In three of a robot's pivots, a pin passes through a fork with a bearing hub between its lugs. Design the piece that fills the space round the pin on the nut's side.

Datum: the hub's middle, measured along the pin toward the nut. The pin is 39.98 mm thick here. The last bearing's inner ring ends at 26 mm. A rubber shaft seal for a 50 mm shaft sits in the hub from 28 to 36 mm, and its lip must run on this piece. The fork's lug starts at 40 mm, has a 50 mm bore, and ends at the floor of a recess at 53 mm. There the nut, over a 62 mm washer, must clamp the bearing's inner rings solid, not the lug.

The pivot swings but never spins. At the drive's peak the lug takes half of 55 kN through this piece. Greased inside, spray outside; 450 a year.

The nut's force has to reach the bearings, so length matters most. From the inner ring at 26 mm to the recess floor at 53 is 27 mm. I make the sleeve 28 mm long, so that it stands 1 mm proud of the floor: the washer then presses on the sleeve and never touches the lug.

Outside it is 49.98 mm, one ground diameter that slides into the lug's bore and also serves as the seal's track. Inside it is 40.05 mm, 0.07 over the pin, so it pushes on by hand. The wall is about 5 mm.

It is turned from 42CrMo4 and ground. A hard, smooth surface suits the seal's lip, and the steel bears the lug's load easily: 27,500 N on 50 x 12 mm is about 45 MPa. Bevelled ends help it past the lip and into the bore.

The part in OpenSCAD (millimetres):

```openscad
// Fork sleeve. Z = 0 is its end on the bearing's inner ring, 26 mm from the hub's middle; +Z points to the nut.

$fn = 96;

FIT = 0.02;  // play of a pilot or a sliding seat, off the shaft
LEAD_IN = 0.8;
END_LEAD = 1.2;
SHAFT = 40;
SEAT = 50;  // under the seal's lip
SEAL = 8;
SEAL_GAP = 2;  // between a seal and its bearing
HUB = 72;  // a hub with a small pivot, sealed at both ends
NUT_ROOM = [76, 53];  // counterbore in a fork's near lug: diameter, floor

BEARING_START = SEAL + SEAL_GAP;
BEARING_SPREAD = HUB - 2 * BEARING_START;
FORK_SLEEVE = NUT_ROOM[1] + 1 - BEARING_SPREAD / 2;

// A sleeve about Z, with a lead-in at each end, outside and in the bore.
module sleeve(outer, inner, length) {
    ro = outer / 2;
    ri = inner / 2;
    rotate_extrude()
        polygon([
            [ri + LEAD_IN, 0],
            [ro - LEAD_IN, 0],
            [ro, LEAD_IN],
            [ro, length - END_LEAD],
            [ro - END_LEAD, length],
            [ri + LEAD_IN, length],
            [ri, length - LEAD_IN],
            [ri, LEAD_IN]
        ]);
}

sleeve(outer = SEAT - FIT, inner = SHAFT + 0.05, length = FORK_SLEEVE);
```
